- A decorative air intake on the right of a toy tank's nose. It carries no load, but must not come off in a child's hand.
- Seat: a recess 1.0 deep in the curved nose. Its corners, from the tank's centreline and the floor: (19, 23.5), (50, 23.5), (49.5, 31.6), (20.8, 31.6).
- Round the recess, the body is sunk by 0.5 over a border 1.1 wide.
- Two holes of 2.58, parallel to the tank's length, lie 26 and 42 from the centreline at height 27.6. Behind them the nose is hollow.
- Fitted from the front, after the body is closed.
- 50,000 a year, indoors.

A printed label would be flat and would peel, so this is a small ABS moulding that follows the nose.

The plate fills the recess with 0.15 of gap at its edge. Its rim, about 1.25 wide, stands 0.4 above the skin, while the middle lies flush with it. That step, with the sunk border outside, makes it read as an opening at no extra cost.

Two 2.5 mm pegs fit the 2.58 holes, leaving a film for cement. Both run parallel to the tank's length, not square to the curved plate, so it pushes straight in and leaves the mould in one direction. They reach 6 mm in from the skin, and the last 1.5 tapers to find the holes. Cement on pegs and back must pass the pull test for small parts.

CAD program (CadQuery, mm):

```python
"""Right intake."""

import functools
import math
import cadquery as cq

Z = cq.Vector(0, 0, 1)
AXLE_Z = 36.0
SEAM = AXLE_Z
BELLY, SIDE = 16.0, 57.5
BODY_RINGS = [
    (48.5, 109.5, 105.0, 17, 13, BELLY, BELLY, BELLY, 0),
    (53.8, 116.0, 111.5, 23, 17, 18.0, 18.0, 18.0, 0),
    (56.5, 120.5, 116.0, 28, 20, 24.5, 24.5, 24.5, 0),
    (SIDE, 123.3, 119.0, 30, 21, SEAM, SEAM, SEAM, 0),
    (57.1, 122.5, 118.2, 31, 21, 46.0, 48.0, 46.0, 0),
    (56.4, 119.5, 116.0, 30, 19, 55.0, 60.0, 55.0, 0),
    (54.5, 114.5, 112.5, 19, 14, 64.0, 70.0, 62.0, 0.5),
    (50.5, 108.5, 108.5, 9, 9, 71.5, 77.0, 68.5, 0.5),
    (45.0, 103.0, 104.0, 4.3, 5, 76.0, 80.0, 73.0, 0.5),
    (42.0, 99.5, 99.0, 4.0, 4.5, 83.5, 81.5, 75.0, 5.0),
    (36.0, 90.0, 90.0, 3.6, 4, 88.0, 82.8, 76.5, 6.5),
    (24.0, 68.0, 68.0, 3, 3, 89.7, 83.5, 78.0, 6.0),
    (6.0, 20.0, 20.0, 2, 2, 85.6, 83.8, 82.0, 1.8),
]
TRIM_SUNK = 1.0
TRIM_GAP = 0.15
GRILLE_PROUD = 0.6
INTAKE = [(19.0, 23.5), (50.0, 23.5), (49.5, 31.6), (20.8, 31.6)]
TRIM_PEG = 2.5
TRIM_PEG_L = 6.0
TRIM_TIP = 1.5
TRIM_PEG_Z = 27.6
INTAKE_PEGS = (26.0, 42.0)


def tan(degrees):
    return math.tan(math.radians(degrees))


def ring_point(row, turn):
    """The point of a body ring that lies at an angle from the tail."""
    half, nose, tail, full_nose, full_tail, z_nose, z_mid, z_tail, rake = row
    across, along = math.sin(turn), math.cos(turn)
    reach, full, end, power = (tail, full_tail, z_tail + rake, 4) if along > 0 else (nose, full_nose, z_nose - rake, 6)
    r = 1.0 / max(abs(across), abs(along))
    for _ in range(20):
        u, v = (r * across) ** 2, abs(r * along) ** full
        r -= r * (u + v - 1) / (2 * u + full * v)
    return cq.Vector(half * r * across, reach * r * along, z_mid - rake * r * along + (end - z_mid) * abs(r * along) ** power)


def blended(rows, count):
    """Rings at even steps on curves through the given ones, as a function of their number 0 to count - 1."""
    steps = [sum((ring_point(b, k * math.pi / 16) - ring_point(a, k * math.pi / 16)).Length for k in range(17)) for a, b in zip(rows, rows[1:])]
    rates = [[(v - u) / h for u, v in zip(a, b)] for a, b, h in zip(rows, rows[1:], steps)]
    slopes = [rates[0], *([2 * p * q / (p + q) if p * q > 0 else 0 for p, q in zip(a, b)] for a, b in zip(rates, rates[1:])), rates[-1]]

    def row(i):
        s, k = i * sum(steps) / (count - 1), 0
        while k < len(steps) - 1 and s > steps[k]:
            s, k = s - steps[k], k + 1
        t, h = s / steps[k], steps[k]
        return [(1 + 2 * t) * (1 - t) ** 2 * a + t * (1 - t) ** 2 * h * p + t * t * (3 - 2 * t) * b + t * t * (t - 1) * h * q
                for a, b, p, q in zip(rows[k], rows[k + 1], slopes[k], slopes[k + 1])]
    return row


@functools.cache
def hull_grid(rings=36, points=72):
    """Points of the body's skin, each with the way inward."""
    row, grid = blended(BODY_RINGS, rings), []
    turns = [t + 0.14 * math.sin(4 * t) for t in (2 * math.pi * k / points for k in range(points))]
    for i in range(rings):
        here, below, above = row(i), row(i - 0.3), row(i + 0.3)
        inward = lambda t: (ring_point(here, t + 0.01) - ring_point(here, t - 0.01)).cross(ring_point(above, t) - ring_point(below, t)).normalized()
        grid.append([(ring_point(here, t), Z if i == 0 else Z * -1 if i == rings - 1 else inward(t)) for t in turns])
    return grid


@functools.cache
def hull(inset=0.0):
    """The body's outer form, or the room that lies so much further in."""
    return cq.Solid.makeLoft([
        cq.Wire.assembleEdges([cq.Edge.makeSpline([p + way * inset for p, way in ring], periodic=True, parameters=list(range(len(ring) + 1)))])
        for ring in hull_grid()
    ])


def through_nose(points, less):
    """An x-z outline, drawn in by so much and rounded at its corners, run through the nose."""
    return (
        cq.Workplane("XZ", origin=(0, -92, 0))
        .polyline(points).close()
        .offset2D(-less, "intersection")
        .extrude(45)
        .edges("|Y").fillet(0.7)
    )


def skin(prism, proud, sunk):
    """The part of a prism that lies between two layers of the body's skin."""
    return prism.intersect(hull(-proud)).cut(hull(sunk))


def peg_tip(x):
    line = cq.Edge.makeLine(cq.Vector(x, 0, TRIM_PEG_Z), cq.Vector(x, -150, TRIM_PEG_Z))
    return min(v.Y for v in line.intersect(hull()).Vertices()) + TRIM_PEG_L


def trim_peg(x):
    """A peg with a tapered tip, which stands free inside the nose."""
    shoulder = (x, peg_tip(x) - TRIM_TIP, TRIM_PEG_Z)
    tip = cq.Solid.makeCone(TRIM_PEG / 2, TRIM_PEG / 2 - TRIM_TIP * tan(10), TRIM_TIP, cq.Vector(*shoulder), cq.Vector(0, 1, 0))
    return (
        cq.Workplane("XZ", origin=shoulder)
        .circle(TRIM_PEG / 2).extrude(TRIM_PEG_L)
        .intersect(hull(0.7))
        .union(tip)
    )


def make_left_intake():
    intake = skin(through_nose(INTAKE, TRIM_GAP), GRILLE_PROUD - 0.2, TRIM_SUNK - 0.02)
    intake = intake.cut(through_nose(INTAKE, 1.4).cut(hull()))
    for x in INTAKE_PEGS:
        intake = intake.union(trim_peg(x))
    return intake


result = make_left_intake().mirror("YZ")
```
